- First gear of a small servo's gearbox, fixed on the motor's shaft.
- Shaft: 1.5 mm diameter, plain. Its tip is 4.2 mm above the motor's face, and the motor's boss takes the lowest 1.4 mm.
- Drives a brass wheel: 50 teeth, module 0.3, pressure angle 20°, profile shift −0.4, centres 9 mm. The wheel's face lies 2.9 to 4.1 mm above the motor's face.
- Reduction 5:1.
- A fixed ceiling lies 4.45 mm above the motor's face.
- 16,900 rpm free; 5.3 mN·m at stall, either way. Greased.
- Backlash in the mesh: 0.06 mm, shared equally.
- 30,000 a year; the shop's finest hob is module 0.3.

A 5:1 step from 50 teeth leaves ten on the pinion. Ten teeth would be undercut, so the profile is shifted out by 0.4 module, which all but removes that and matches the wheel's −0.4 at 9 mm centres. The tips are shortened by a tenth of the module to keep a sound land.

The tooth force is only 5.3 / 1.5 = 3.5 N. Free-cutting brass carries it, and turns and hobs quickly from bar.

The pinion is 2 mm long and runs past both faces of the 1.2 mm wheel, by 0.7 mm below and 0.1 mm above. The bore is 1.48 mm, 0.02 mm under the shaft, and the press fit alone takes the torque. About 0.5 mm of wall is left between bore and tooth root. One end is chamfered.

The model, in build123d:

```python
"""Motor pinion. Its origin is in the middle of its underside, 2.2 mm above the motor's face; the chamfered end is up, level with the shaft's tip."""

import math
from build123d import *

STAGE_1 = (0.3, 10, 50, 0.03)  # the finest hob is module 0.3
PRESSURE_ANGLE, SHIFT, TIP_TRIM = 20, 0.4, 0.1  # in modules: pinions are shifted out, wheels in; pinions' tips are shortened for a sound land
PRESS_BORE = 1.48
EDGE = 0.15  # lead-in chamfers
MOTOR_PINION_L = 2


def level(z, x=0, y=0):
    """The plane across the shaft at height z."""
    return Plane(origin=(x, y, z))


def polar(radius, degrees):
    return Vector(radius * math.cos(math.radians(degrees)), radius * math.sin(math.radians(degrees)))


def half_section(points):
    """The section of a round piece, from (radius, z) corners."""
    with BuildSketch(Plane.XZ) as outline:
        Polygon(*points, align=None)
    return outline.sketch


def tip_diameter(stage, count):
    """Of the stage's pinion or wheel, by its count of teeth."""
    return stage[0] * (count + 2 + 2 * shift_of(stage, count) - 2 * TIP_TRIM * (count == stage[1]))


def shift_of(stage, count):
    return SHIFT if count == stage[1] else -SHIFT


def gear_outline(stage, count, z=0):
    """Involute teeth, the first on +x."""
    module, shift, alpha = stage[0], shift_of(stage, count), math.radians(PRESSURE_ANGLE)
    pitch = module * count / 2
    base, tip, root = pitch * math.cos(alpha), tip_diameter(stage, count) / 2, pitch - module * (1.25 - shift)
    thickness = module * (math.pi / 2 + 2 * shift * math.tan(alpha)) - stage[3]

    def half_tooth(radius):
        roll = math.acos(min(1, base / radius))
        return math.degrees(thickness / (2 * pitch) + math.tan(alpha) - alpha - math.tan(roll) + roll)

    foot, step, edges = max(base, root), 360 / count, []
    for middle in (k * step for k in range(count)):
        for side in (-1, 1):
            flank = [polar(r, middle + side * half_tooth(r)) for r in (foot, foot + 0.4 * (tip - foot), tip)]
            edges.append(Edge.make_three_point_arc(*flank))
            if foot > root:
                edges.append(Edge.make_line(polar(root, middle + side * half_tooth(foot)), flank[0]))
        edges.append(Edge.make_three_point_arc(*(polar(tip, middle + s * half_tooth(tip)) for s in (-1, 0, 1))))
        gap = (half_tooth(foot), step / 2, step - half_tooth(foot))
        edges.append(Edge.make_three_point_arc(*(polar(root, middle + a) for a in gap)))
    return level(z) * Face(Wire(edges))


def motor_pinion_contour():
    tip = tip_diameter(STAGE_1, STAGE_1[1]) / 2
    return [(tip, 0), (tip, MOTOR_PINION_L - EDGE), (tip - EDGE, MOTOR_PINION_L)]


stage = STAGE_1
contour = motor_pinion_contour()
bore = PRESS_BORE

length = contour[-1][1]
tip = max(r for r, z in contour)
blank = [(r + 0.01 * (r == tip), z) for r, z in contour]
with BuildPart() as gear:
    extrude(gear_outline(stage, stage[1]), length, dir=(0, 0, 1))
    revolve(half_section([(bore / 2, 0), *blank, (bore / 2, length)]), mode=Mode.INTERSECT)

result = gear.part
```
